A camera drone's moulded nylon body has a flat floor, 2.5 mm thick and flat out to 143 mm from its centre. It needs a stiffener underneath that spreads the loads of legs and payload.

From the floor's centre, x to the right as seen from the front and y to the rear, these pass through both:
- M3 at (±44, ±29), (±40, ±40), (−25, 25) and (25, −25)
- M4 leg screws at (±96, ±75) and (±96, ±64)
- 5.7 mm payload nuts at (±56, ±56), bonded in 6 mm holes
- a 12 mm socket at (0, −68) and a 3 mm drain at (0, 58)

Keep clear of a 10 mm sound hole at (0, −91) and of two antennas, up to 10 mm across, at (±47, 125).

A 3 kg payload hangs from the four nuts. In a hard landing it pulls with 420 N, and each leg clamp pushes up with 412 N. Outdoors, in rain. 150 a year.

The floor needs stiffness where screws pull on it, at little mass. Phenolic laminate is several times as stiff as damp nylon, bonds well and is routed from sheet without a tool, which suits 150 a year.

I use 2 mm, so every screw clamps 4.5 mm of floor and plate together. The outline is a 276 mm circle, 5 mm inside the flat, trimmed to 226 mm front to rear. That puts its edge at y = 113, 7 mm short of the antennas.

Material stays where the load runs: round the payload square and out to the four pairs of leg screws. Between them I cut two side windows of 44 × 84 mm and two slots of 140 × 22 mm at y = ±91. The front slot also leaves the sound hole open. Screw holes have normal clearance, 3.4 and 4.5 mm, because the bond locates the plate and takes the shear.

The part in build123d (millimetres):

```python
"""Belly plate."""

from build123d import *

CUT = Mode.SUBTRACT
M3_CLEAR = 3.4
M4_CLEAR = 4.5
OUTLET_AT, OUTLET_HOLE, DRAIN_AT, DRAIN_HOLE = (0, -68), 12.1, (0, 58), 3  # the payload's socket, and a drain that also vents the body
BELLY_PLATE_T = 2
BELLY_PLATE_D = 276
BELLY_PLATE_L = 226
COLUMNS = [(x, y) for x in (-44, 44) for y in (-29, 29)]
CROSS_Y = 97
LOCK_X = 96
LEG_SCREWS = (22, 33)
LEG_HOLES = [(sx * LOCK_X, sy * (CROSS_Y - d)) for sy in (1, -1) for sx in (1, -1) for d in LEG_SCREWS]
PAYLOAD_SQUARE = 80
PAYLOAD_HOLES = [(sx * PAYLOAD_SQUARE / 2, sy * PAYLOAD_SQUARE / 2) for sx in (-1, 1) for sy in (-1, 1)]
CARGO_HOLES, CARGO_HOLE = [(x, y) for x in (-56, 56) for y in (-56, 56)], 6  # for the bodies of the four M4 payload nuts
SAFETY_POSTS = [(-25, 25), (25, -25)]
PLATE_HOLES = [(M3_CLEAR, COLUMNS + PAYLOAD_HOLES + SAFETY_POSTS), (M4_CLEAR, LEG_HOLES), (CARGO_HOLE, CARGO_HOLES), (OUTLET_HOLE, [OUTLET_AT]), (DRAIN_HOLE, [DRAIN_AT])]

with BuildPart() as plate:
    with BuildSketch():
        Circle(BELLY_PLATE_D / 2)
        Rectangle(BELLY_PLATE_D, BELLY_PLATE_L, mode=Mode.INTERSECT)
        with GridLocations(200, 0, 2, 1):
            RectangleRounded(44, 84, 16, mode=CUT)
        with GridLocations(0, 182, 1, 2):
            SlotOverall(140, 22, mode=CUT)
        for d, places in PLATE_HOLES:
            with Locations(*places):
                Circle(d / 2, mode=CUT)
    extrude(amount=BELLY_PLATE_T)

result = plate.part
```
